The forearm of a handling robot is a pair of flat cases with round ends, open on the outside. This cover closes one of them. Datum: the elbow's axis, with x toward the wrist's axis at 329.2 mm.

- The case is 138 mm wide, with end radii of 69 mm. Its rim is 6.8 mm wide round the ends and up to 9.5 mm along the sides.
- A 70 mm sleeve turns at the elbow and passes through the cover.
- The upper arm's face turns past, 5 mm outside the rim. A felt ring, 116 by 134 mm and 2.5 mm thick, is glued to the cover and must be squeezed to 2 mm.
- At the wrist an aluminium boss, 120 mm across, is joined to the outside for good. It has a centring step 59.6 mm across and 1 mm high.
- The cover carries no load but the boss. It comes off for chain service.
- Ten a year.

The gap fixes the thickness: 5 mm less 2 mm for the squeezed felt leaves 3 mm. It is flat, so I cut it by laser from 6061-T6 sheet, which also welds to the boss. Welding softens this alloy, but the boss is all that hangs on it.

The outline follows the case. The elbow hole is 71 mm, so the sleeve clears it by 0.5 mm. The wrist hole is 60 mm; it centres the boss's step and lets the weld be laid from inside, out of sight.

Eight M3 screws hold it: three along each side and one at each end, 65.5 mm from the centreline or from the axes. They are countersunk because the felt lies on the elbow end and the upper arm passes over it. The felt, 58 to 67 mm from the axis, hides the screw at that end, so it is glued on after the screws are in, and must be peeled off and renewed at each chain service. An M4 head, 9 mm wide, would overhang the 6.8 mm rim; an M3 head just fits.

CAD program (CadQuery, mm):

```python
"""Fork cover. z runs outward along the elbow's axis from the arm's middle, so the case's rim lies at z = 123.5."""

import cadquery as cq


def grid(us, vs):
    return [(u, v) for u in us for v in vs]


def both(size):
    return -size, size


CLEARANCE = {3: 3.4, 4: 4.5, 5: 5.5, 6: 6.6, 8: 9, 10: 11, 12: 13.5, 16: 17.5}
ARM_CHAIN = dict(pitch=25.4, roller=15.88, tooth=14.6, plate=24.1, width=32.6)
SLEEVE_OD = 70
FOREARM = 13 * ARM_CHAIN["pitch"] - 1  # between the axes: 13 pitches of the chain, less 1 mm
LINK_R = 69
COVER_T = 3
COVER_SCREW_R = 65.5
FORK_CASE_Z = (75, 123.5)
BOSS_PILOT = 60, 1  # diameter and height: it centres the boss in the fork's cover
FORK_COVER_SCREWS = grid((80, 200, 270), both(COVER_SCREW_R)) + [(-COVER_SCREW_R, 0), (FOREARM + COVER_SCREW_R, 0)]


def make_fork_cover():
    return (
        cq.Workplane("XY", origin=(0, 0, FORK_CASE_Z[1]))
        .center(FOREARM / 2, 0)
        .slot2D(FOREARM + 2 * LINK_R, 2 * LINK_R)
        .extrude(COVER_T)
        .faces(">Z")
        .workplane(origin=(0, 0, 0))
        .pushPoints([(0, 0)])
        .hole(SLEEVE_OD + 1)
        .pushPoints([(FOREARM, 0)])
        .hole(BOSS_PILOT[0])
        .pushPoints(FORK_COVER_SCREWS)
        .cskHole(CLEARANCE[3], 2.24 * 3, 90)
    )


result = make_fork_cover()
```
